It closes the left side of a driverless truck's chassis, and with its partner carries the 480 kg truck on 22 mm crane shackles; 200 are needed a year. In mm forward of its rear edge and above the floor, a floor plate at 170 to 190 meets it to 413, a bulkhead stands at 73 to 83, and a top plate 147 deep ends at 1080. A front cover takes M6 bolts at (390, 249) and (280, 600) and needs the plate to lean back above 420, a 55 mm switch neck sits at (135, 600) and 35 mm sockets at (145, 505) and (145, 430), with M5 screws 42 and 28 above and below, a bumper takes an M5 screw at (135, 68), and after welding, reamers for 20 mm bores at (165, 150) and (165, 710) and a 25 mm bore at (30, 320) must pass.

Everything on this plate is an outline or a hole, so it is laser cut from 10 mm S235 and drilled, with no bends. Floor plate, bulkhead and top plate are welded to its inner face.

Up to 422 mm above the floor it is 413 mm deep, to meet the floor plate's whole side edge. From there the front edge leans back in two slopes to the top plate's 147 mm, which leaves the cover its room.

The lifting eye is 25 mm wide, 37 forward of the rear edge and 975 up, well above the truck's centre of gravity. Half the truck is 2.4 kN, or 2400 / (24 x 10) = 10 MPa on the eye from the M24 bolt of a lifting ring.

The eye can't take a crane's shackle directly. The plate runs on 105 mm above it and the bow of a 22 mm shackle reaches only about 75, so the bow can't stand upright and would jam, with its sling, on the rear edge. So each truck comes with two M24 swivel lifting rings rated for side pull. For a lift, one is bolted to each eye, with its nut and washer inside, and the shackle goes into the ring; the 25 mm hole takes the ring's bolt. The rings come off before the truck drives, as they stand out past its bumper. The slings must hang from a spreader beam 800 mm wide: the truck's head, above the eyes, is 740 wide, and slings that lean in to one hook would bear on its edge. With the pull some 50 mm from the plate's middle, the 49 mm of metal beside the eye sees at most 2400 x 50 / (49 x 10² / 6) = 147 MPa, under the 235 at which S235 yields.

Three 28 mm holes let the reamers through, so bores further inside can be finished in line after welding has pulled the chassis. The switch gets a 56 mm hole and the sockets 36 mm. The lower edge stays 40 mm off the floor.

The model, in CadQuery:

```python
"""Left side plate. y runs to the rear and the rear edge lies at y = 45, so a point d forward of that edge has y = 45 - d; z is the height above the floor. The outer face is at x = -5."""

import math
import cadquery as cq


def cos(angle):
    return math.cos(math.radians(angle))


def grid(xs, ys):
    return [(x, y) for x in xs for y in ys]


CLEAR = {3: 3.4, 4: 4.5, 5: 5.5, 6: 6.6, 8: 9, 10: 11, 12: 13.5, 16: 17.5}  # ISO 273 clearance holes
BODY_REAR = 45
BODY_TOP = 1080
SIDE_T = 10
DECK_CREASE_Y = -102
SIDE_FRONT_Y, SIDE_BOTTOM = -368, 40
SIDE_FRONT_EDGE = [(SIDE_FRONT_Y, SIDE_BOTTOM), (SIDE_FRONT_Y, 422), (-138, 845), (DECK_CREASE_Y, 1050), (DECK_CREASE_Y, BODY_TOP)]
BUMPER_Z = 46
BUMPER_H = 44
BUMPER_SCREW_Z = BUMPER_Z + BUMPER_H / 2
BUMPER_SIDE_Y = (-90,)
LIFTING_EYE_AT, LIFTING_EYE = (8, 975), 25  # in both side plates, for a crane's M24 lifting rings or the shackles of a tow strap
COVER_BOLTS = [(-345, 249), (-235, 600)]
ROCKER_L = 190
ROCKER_RISE = 85
ROCKER_ANGLE = math.degrees(math.asin(ROCKER_RISE / ROCKER_L))
LINK_RISE = 560  # from the lower front reamer hole to the upper one
HEEL_PIN = (50, 235)  # (y, z) of a pin in the lift linkage, from which the two front reamer holes are worked out
CHASSIS_PIN = (HEEL_PIN[0] - ROCKER_L * cos(ROCKER_ANGLE), HEEL_PIN[1] - ROCKER_RISE)
LINK_CHASSIS_PIN = (CHASSIS_PIN[0], CHASSIS_PIN[1] + LINK_RISE)
RAM_FOOT = (15, 320)
REAMER_HOLES, REAMER_HOLE = [CHASSIS_PIN, LINK_CHASSIS_PIN, RAM_FOOT], 28  # in the left side plate, for line reaming the lugs
ISOLATOR_AT, ISOLATOR_HOLE, ISOLATOR_BOLTS = (-90, 600), 56, grid((0,), (-42, 42))  # (y, z) in the left side plate
SERVICE_SOCKETS = {"Charging socket": (-100, 505), "Rescue socket": (-100, 430)}  # under the isolator
SERVICE_HOLE, SERVICE_BOLTS = 36, grid((0,), (-28, 28))


def moved(points, by):
    return [(x + by[0], y + by[1]) for x, y in points]


plate = (
    cq.Workplane("YZ")
    .polyline([(BODY_REAR, SIDE_BOTTOM), (BODY_REAR, BODY_TOP), *SIDE_FRONT_EDGE[::-1]])
    .close()
    .pushPoints(COVER_BOLTS)
    .circle(CLEAR[6] / 2)
    .pushPoints([LIFTING_EYE_AT])
    .circle(LIFTING_EYE / 2)
    .pushPoints(grid(BUMPER_SIDE_Y, (BUMPER_SCREW_Z,)))
    .circle(CLEAR[5] / 2)
    .pushPoints([ISOLATOR_AT])
    .circle(ISOLATOR_HOLE / 2)
    .pushPoints(moved(ISOLATOR_BOLTS, ISOLATOR_AT))
    .circle(CLEAR[5] / 2)
    .pushPoints(REAMER_HOLES)
    .circle(REAMER_HOLE / 2)
    .pushPoints(list(SERVICE_SOCKETS.values()))
    .circle(SERVICE_HOLE / 2)
    .pushPoints([p for at in SERVICE_SOCKETS.values() for p in moved(SERVICE_BOLTS, at)])
    .circle(CLEAR[5] / 2)
    .extrude(SIDE_T / 2, both=True)
    .edges("|X and >Y and <Z")
    .fillet(15)
)

result = plate
```
